Design the base of a 50 kg SCARA robot, 300 a year. Heights are from the floor, positions from the shoulder axis.

- Floor: four M16 bolts, 194 mm fore and aft by 226 across; two 10 mm dowels at ±134 on the centre line.
- Shoulder drive: enters from above and rests at 325. Flange 222 mm, sixteen M8 and an 8 mm dowel on a 206 circle, body 180 below it. Its motor, 130 square and 200 long, hangs down to 84 and must come out at the front, behind a curved 2 mm panel.
- Arm: its 208 mm neck turns from 393 upward.
- Stops: two 16 mm posts in the top, 112 behind and 75 to each side, each pushed with 15 kN.
- Rear: a connector plate 148 × 316 × 6, its outer face 226 behind. Leads leave upward 183 behind, through a 34 mm bush under a block held by four M5 on 44 × 80.
- Also fastened to it: a 3 mm ring on the top, round the neck, by six M4 on a 236 circle; in the cable room, a clip for the leads by one M6, and three earth leads by an M5 each.

The drive tilts the base with 2,060 N m and twists it with 1,850. Indoor use.

The base has to be a hollow column with a seat inside and a cable room behind. Cast iron in sand makes that in one piece, round one core, and its weight does no harm in a part that stands still.

The column is 264 mm across with 12 mm walls. The drive's seat is a ring 25 mm thick, so the M8 threads have full depth. Above it the well opens to 224 mm, which lets the flange drop freely before it enters its fit.

The front window is 134 × 216 mm, just wide enough for the motor. The rear housing is 176 mm wide with 8 mm side walls; its back is 14 mm, because the connector plate is sunk 6 mm into it and screws into what is left.

Each stop post gets a socket 36 mm deep, so the iron takes the bending and the thread only holds the post down. The casting lies on its side in the mould, with 1° of draft on foot and housing. The top ends at 392, 1 mm under the neck.

The model, in build123d:

```python
"""Pedestal."""

import math
from dataclasses import dataclass
from functools import cache
from build123d import *

UP, DOWN = (0, 0, 1), (0, 0, -1)
PITCH = {3: 0.5, 4: 0.7, 5: 0.8, 6: 1, 8: 1.25, 10: 1.5, 12: 1.75, 16: 2}
LEAD_IN = 0.6
DRILL_POINT = 140
REAM_STOCK = 0.2


@dataclass(frozen=True)
class Holes:
    """A pattern of like holes. They start at `mouths` and run `depth` along `way`."""

    kind: str  # "drill" (through), "flat" (flat-bottomed), "tap" or "ream"
    d: float
    mouths: list
    depth: float
    way: tuple | list = DOWN  # one direction, or one for each mouth
    through: bool = False
    head: tuple = (0, 0)  # counterbore: across, deep
    sink: float = 0  # countersink, across
    fine: float = 0  # pitch, where it isn't the coarse one

    @property
    def pitch(self):
        return self.fine or PITCH[self.d]

    @property
    def pilot(self):
        """The drill that goes before a tap or reamer: diameter, depth."""
        if self.kind == "tap":
            return round(self.d - self.pitch + 0.01, 1), self.depth + 2.5 * self.pitch
        return self.d - REAM_STOCK, self.depth + 1.5

    def each(self):
        ways = self.way if isinstance(self.way, list) else [self.way] * len(self.mouths)
        return [(Vector(mouth), Vector(way)) for mouth, way in zip(self.mouths, ways)]

    def flat(self):
        return [mouth[:2] for mouth in self.mouths]


@dataclass(frozen=True)
class Bore:
    """An upright round seat from `mouth` to `floor`. One that fits is H7 and has a lead-in."""

    d: float
    mouth: float
    floor: float
    at: tuple = (0, 0)
    fit: bool = True


def polar(r, degrees, at=(0, 0)):
    return at[0] + r * math.cos(math.radians(degrees)), at[1] + r * math.sin(math.radians(degrees))


def circle_of(pcd, count, start=0, at=(0, 0)):
    return [polar(pcd / 2, start + 360 * k / count, at) for k in range(count)]


def pair(x, y):
    return [(x, -y), (x, y)]


def four(x, y, at=(0, 0)):
    return [(at[0] + u, at[1] + v) for u in (-x, x) for v in (-y, y)]


def on(z, points):
    return [(x, y, z) for x, y in points]


def slope(degrees):
    return math.tan(math.radians(degrees))


@dataclass(frozen=True)
class Cycloid:
    flange: float
    body: float
    carrier: float
    case_end: float  # heights run from the flange's seat toward the output
    face: float
    case_pcd: float
    out_pcd: float
    crank_r: float


DRAFT = 1
STOCK = 2
J1_GEAR = Cycloid(222, 190, 160, 51, 57, 206, 130, 45)
CASE_SCREWS = 16


def case_circle(gear):
    return circle_of(gear.case_pcd, CASE_SCREWS, 180 / CASE_SCREWS)


PEDESTAL_H, COLUMN_R, BAND_R, BAND_Z, COLUMN_WALL = 392, 132, 135, 358, 12
FOOT_T, FOOT_W, FOOT_CORNER, FOOT_BOW = 22, 134, 110, 146
HOUSING_W, HOUSING_X, HOUSING_Z, HOUSING_WALL, HOUSING_BACK, HOUSING_TOP, HOUSING_EDGE = 88, 226, 32, 8, 14, 16, 8
J1_SEAT_Z = 325
J1_SEAT_T = 25
J1_SEAT_R = 93
PANEL_Z = 53
PANEL_H = 286
PANEL_T = 2
PANEL_SCREW_ANGLE = 36
PANEL_GAP = 1
PANEL_RECESS_ANGLE = 41
PANEL_SCREW_Z = [PANEL_Z + 9, PANEL_Z + PANEL_H / 2, PANEL_Z + PANEL_H - 9]
FRONT_WINDOW = (134, 216, 180)  # wide, high, middle height; the shoulder motor comes out through it
PLATE_W, PLATE_H, PLATE_T, PLATE_R, PLATE_Z = 148, 316, 6, 10, 210
REAR_WINDOW = (112, 280, PLATE_Z)
PLATE_FACE = Plane((HOUSING_X - PLATE_T, 0, PLATE_Z), x_dir=(0, 1, 0), z_dir=(1, 0, 0))
PLATE_SCREWS = four(66, 148) + four(66, 50)
CLIP_SCREW_X = 26
BAY_X, CLIP_Z = BAND_R + 3, 305  # the wall between the column and the rear housing
EARTH_BOSS_D, EARTH_BOSS_H = 12, 4  # as cast
BASE_EARTH_SPOTS = Holes("flat", EARTH_BOSS_D + 4, [(BAY_X + EARTH_BOSS_H, y, 325) for y in (-47, -29, 47)], STOCK, (-1, 0, 0))
BASE_EARTH_TAPS = Holes("tap", 5, BASE_EARTH_SPOTS.mouths, 14, BASE_EARTH_SPOTS.way)
TUBE_X = 183
BLOCK_SCREWS = four(22, 40)
ANCHOR_HOLES = Holes("drill", 20, on(FOOT_T + 6, four(97, 113)), FOOT_T + 6, head=(32, 7))  # for M16 bolts on ISO 7089 washers
FOOT_DOWELS = Holes("ream", 10, on(0, [(-134, 0), (134, 0)]), 12, UP)
J1_WELL = Bore(J1_GEAR.flange + 2, PEDESTAL_H, J1_SEAT_Z + 11, fit=False)
J1_SEAT = Bore(J1_GEAR.flange, J1_WELL.floor, J1_SEAT_Z)
J1_CASE_TAPS = Holes("tap", 8, on(J1_SEAT_Z, case_circle(J1_GEAR)), J1_SEAT_T + 5, through=True)
ADAPTER_DOWEL = Holes("ream", 8, [(0, J1_GEAR.case_pcd / 2, J1_SEAT_Z)], 11)  # clocks the shoulder drive
RING_TAPS = Holes("tap", 4, on(PEDESTAL_H, circle_of(236, 6, 0)), 9)
STOP_POST_TAPS = Holes("tap", 10, on(PEDESTAL_H, pair(112, 75)), 54, head=(16, 36))  # the post's shank stands in the counterbore
CLIP_TAP = Holes("tap", 6, [(BAY_X, CLIP_SCREW_X, CLIP_Z)], 11, (-1, 0, 0))
BLOCK_TAPS = Holes("tap", 5, on(PEDESTAL_H, [(TUBE_X + x, y) for x, y in BLOCK_SCREWS]), HOUSING_TOP + 1, through=True)
HARNESS_BUSH_D = 34
HARNESS_FLANGE_D = 42
HARNESS_FLANGE_T = 2
HARNESS_RECESS = Bore(HARNESS_FLANGE_D + 1, PEDESTAL_H, PEDESTAL_H - HARNESS_FLANGE_T - 0.2, (TUBE_X, 0), fit=False)
HARNESS_BORE = Bore(HARNESS_BUSH_D, HARNESS_RECESS.floor, PEDESTAL_H - HOUSING_TOP - 1, HARNESS_RECESS.at)
PLATE_TAPS = Holes("tap", 5, [tuple(PLATE_FACE.from_local_coords(p)) for p in PLATE_SCREWS], HOUSING_BACK - PLATE_T + 1, (-1, 0, 0), through=True)
PANEL_SPOTS = [(180 + side * PANEL_SCREW_ANGLE, z) for side in (-1, 1) for z in PANEL_SCREW_Z]
PANEL_TAPS = Holes("tap", 4, [(*polar(COLUMN_R - PANEL_T, a), z) for a, z in PANEL_SPOTS], 12, [(*polar(-1, a), 0) for a, _ in PANEL_SPOTS])
CUT = Mode.SUBTRACT


def block(x0, x1, y0, y1, z0, z1, mode=Mode.ADD):
    with Locations(((x0 + x1) / 2, (y0 + y1) / 2, (z0 + z1) / 2)):
        Box(abs(x1 - x0), abs(y1 - y0), abs(z1 - z0), mode=mode)


def half_section(rows):
    """The section of a round piece, from rows of (diameter, z) or (diameter, z, corner radius)."""
    with BuildSketch(Plane.XZ) as section:
        with BuildLine():
            Polyline(*[(row[0] / 2, row[1]) for row in rows], close=True)
        make_face()
        for d, z, radius in (row for row in rows if len(row) == 3):
            fillet(section.vertices().sort_by_distance((d / 2, z, 0))[0], radius)
    return section.sketch


def turn(rows, at=(0, 0), mode=Mode.ADD):
    revolve(Pos(*at) * half_section(rows), Axis((*at, 0), UP), mode=mode)


def turned(rows):
    with BuildPart() as part:
        turn(rows)
    return part.part


def prism(sketch, z0, z1, taper=0, mode=Mode.ADD):
    """A sketch drawn from z0 to z1, narrowing by `taper` degrees."""
    extrude(Pos(0, 0, z0) * sketch, abs(z1 - z0), dir=UP if z1 > z0 else DOWN, taper=taper, mode=mode)


def rounded(length, width, radius, at=(0, 0)):
    with BuildSketch() as shape:
        with Locations(at):
            RectangleRounded(length, width, radius)
    return shape.sketch


def drill(*patterns):
    """Cuts patterns of holes. Blind tapped and reamed holes end in their pilot drill's point."""
    for holes in patterns:
        top = max(holes.head[0], holes.sink, holes.d)
        rows = [(0, 0.2), (top, 0.2)]
        if holes.head[0]:
            rows += [(top, -holes.head[1]), (holes.d, -holes.head[1])]
        if holes.sink:
            rows += [(top, 0), (holes.d, (holes.d - top) / 2)]
        rows.append((holes.d, -holes.depth))
        if holes.kind in ("tap", "ream") and not holes.through:
            d, depth = holes.pilot
            rows += [(d, -holes.depth), (d, -depth), (0, -depth - d / 2 / slope(DRILL_POINT / 2))]
        else:
            rows.append((0, -holes.depth))
        cutter = turned(rows)
        with Locations(*[Plane(mouth, z_dir=-way).location for mouth, way in holes.each()]):
            add(cutter, mode=CUT)


def bore(*seats):
    for seat in seats:
        lead = math.copysign(LEAD_IN, seat.floor - seat.mouth)
        mouth = [(seat.d + 2 * LEAD_IN, seat.mouth), (seat.d, seat.mouth + lead)] if seat.fit else [(seat.d, seat.mouth)]
        turn([(0, seat.mouth), *mouth, (seat.d, seat.floor), (0, seat.floor)], seat.at, CUT)


def pierce(d, plane, points, reach):
    """Round holes square to a plane, `reach` to both sides of it."""
    with Locations(plane):
        with Locations(*points):
            Cylinder(d / 2, 2 * reach, mode=CUT)


def foot_plan():
    with BuildSketch() as plan:
        with BuildLine():
            for side in (-1, 1):
                Line((-FOOT_CORNER, side * FOOT_W), (FOOT_CORNER, side * FOOT_W))
                ThreePointArc((side * FOOT_CORNER, -FOOT_W), (side * FOOT_BOW, 0), (side * FOOT_CORNER, FOOT_W))
        make_face()
        fillet(plan.vertices(), 6)
    return plan.sketch


@cache
def pedestal_skin():
    """The casting's outside; the mould parts on the XZ plane."""
    lean = slope(DRAFT)
    with BuildPart() as foot:
        with BuildSketch(Plane.YZ):
            Polygon((-FOOT_W, 0), (FOOT_W, 0), (FOOT_W, FOOT_T), (0, FOOT_T + FOOT_W * lean), (-FOOT_W, FOOT_T), align=None)
        extrude(amount=FOOT_BOW + 1, both=True)
        turn([(0, 1), (2 * COLUMN_R + 8, 1), (2 * COLUMN_R + 8, FOOT_T), (2 * COLUMN_R - 2, FOOT_T + 8), (0, FOOT_T + 8)])
        prism(foot_plan(), 0, 2 * FOOT_T, mode=Mode.INTERSECT)
    with BuildPart() as housing:
        for y in (-HOUSING_W, 0, HOUSING_W):
            more = (HOUSING_W - abs(y)) * lean
            with BuildSketch(Plane.XZ.offset(y)):
                with Locations((HOUSING_X + more, PEDESTAL_H)):
                    RectangleRounded(HOUSING_X - COLUMN_R / 2 + more, PEDESTAL_H - HOUSING_Z + more, HOUSING_EDGE, align=(Align.MAX, Align.MAX))
        loft(ruled=True)
        fillet([edge for k in (0, -1) for edge in housing.faces().sort_by(Axis.Y)[k].edges()], HOUSING_EDGE - 3)
    with BuildSketch() as blend:
        Circle(COLUMN_R - 0.2)
        Rectangle(HOUSING_X, 2 * HOUSING_W - 0.4, align=(Align.MIN, Align.CENTER))
        fillet([v for v in blend.vertices() if 0 < v.X < COLUMN_R and abs(v.Y) > 1], 12)
        Rectangle(COLUMN_R, 2 * COLUMN_R, align=(Align.MIN, Align.CENTER), mode=Mode.INTERSECT)
    with BuildPart() as skin:
        turn([(0, 0), (2 * COLUMN_R, 0), (2 * COLUMN_R, BAND_Z - 3), (2 * BAND_R, BAND_Z), (2 * BAND_R, PEDESTAL_H, 4), (0, PEDESTAL_H)])
        add(foot.part)
        add(housing.part)
        prism(blend.sketch, HOUSING_Z + HOUSING_EDGE, PEDESTAL_H - HOUSING_EDGE)
    return skin.part


def window(size, x0, x1, mode=Mode.ADD):
    wide, high, z = size
    extrude(Plane.YZ.offset(x0) * rounded(wide, high, 15, (0, z)), x1 - x0, dir=(1, 0, 0), mode=mode)


def panel_sector(inner, outer, angle):
    with BuildSketch() as sector:
        Circle(outer)
        Circle(inner, mode=CUT)
        Polygon((0, 0), polar(2 * outer, 180 - angle), polar(2 * outer, 180 + angle), align=None, mode=Mode.INTERSECT)
    return sector.sketch


@cache
def pedestal_room():
    """What the core leaves free, with its prints."""
    bore_d, rough_d, under = 2 * (COLUMN_R - COLUMN_WALL), J1_SEAT.d - 2 * STOCK - 1, J1_SEAT_Z - J1_SEAT_T
    with BuildPart() as room:
        for x, top in ((COLUMN_R / 2, under - 10), (BAY_X, PEDESTAL_H - HOUSING_TOP)):
            with BuildPart() as bay:
                block(x, HOUSING_X - HOUSING_BACK, HOUSING_WALL - HOUSING_W, HOUSING_W - HOUSING_WALL, HOUSING_Z + HOUSING_WALL, top)
                fillet(bay.edges(), 8)
        turn([(0, -35), (bore_d, -35), (bore_d, under - 8, 10), (2 * J1_SEAT_R, under), (2 * J1_SEAT_R, J1_SEAT_Z + STOCK), (rough_d, J1_SEAT_Z + STOCK, 3), (rough_d, PEDESTAL_H + 35), (0, PEDESTAL_H + 35)])
        pierce(EARTH_BOSS_D, Plane.YZ.offset(BAY_X), [mouth[1:] for mouth in BASE_EARTH_SPOTS.mouths], EARTH_BOSS_H)
        window(REAR_WINDOW, HOUSING_X - 2 * HOUSING_BACK, HOUSING_X + 30)
        window(FRONT_WINDOW, -COLUMN_R - 10, -COLUMN_R / 2)
        prism(panel_sector(COLUMN_R - PANEL_T, COLUMN_R + 30, PANEL_RECESS_ANGLE), PANEL_Z - PANEL_GAP, PANEL_Z + PANEL_H + PANEL_GAP)
    return room.part


def plate_recess():
    return rounded(PLATE_W + 1, PLATE_H + 1, PLATE_R + 0.5)


with BuildPart() as pedestal:
    add(pedestal_skin())
    add(pedestal_room(), mode=CUT)
    extrude(PLATE_FACE * plate_recess(), 2 * PLATE_T, mode=CUT)
    bore(J1_WELL, J1_SEAT, HARNESS_RECESS, HARNESS_BORE)
    drill(ANCHOR_HOLES, FOOT_DOWELS, J1_CASE_TAPS, ADAPTER_DOWEL, RING_TAPS, STOP_POST_TAPS, BLOCK_TAPS, PLATE_TAPS, PANEL_TAPS, CLIP_TAP, BASE_EARTH_SPOTS, BASE_EARTH_TAPS)

result = pedestal.part
```
